A rail car runs on two end trucks. In each truck the wheels sit between an outer side plate, 25.4 mm thick, and an inner web, 19 mm thick. The faces of these two plates are 139.6 mm apart. Both are 168.3 mm high, stand on the same level and are closed by a top plate; the underside is open. Wheel axles lie 660 mm to each side of the truck's middle, and the wheels reach 85 mm from their axles. The outer bearing of a wheel puts up to 10 kN into the side plate, which must get across to the web, where the car's frame takes it. Design the cross member that does this, 290 mm to each side of the middle. Indoors, dusty. 48 a year.

The member has to carry 10 kN in shear between two plates that are already there, so a flat plate standing across the gap does it. It is 139.6 × 168.3 mm: the full gap, so that it can be welded to both plates, and their full height, for the longest weld.

I take 12.7 mm S355. The shear is only 10,000 / (168.3 × 12.7) = 4.7 MPa. Carried across the gap, the load also bends the plate, most at the web: 10,000 × 139.6 / (12.7 × 168.3² / 6) = 23 MPa, against a yield strength of 355 MPa. So strength doesn't set the thickness. A plate this thick stands square by itself while it is tacked, and takes a fillet weld on both faces without warping.

It is laser-cut as a plain rectangle with no holes. At 290 mm from the middle it stays 279 mm clear of the wheels' rims. It is painted with the truck after welding.

The part in CadQuery (millimetres):

```python
"""Diaphragm."""

import cadquery as cq

T10 = 9.53
T13 = 12.7
T25 = 25.4
CAR_H = 177.8
TRUCK_WALL_H = CAR_H - T10
TRUCK_SIDE_T, TRUCK_WEB_Y = T25, 165

result = cq.Workplane("XY").box(
    TRUCK_WEB_Y - TRUCK_SIDE_T, TRUCK_WALL_H, T13, centered=False
)
```
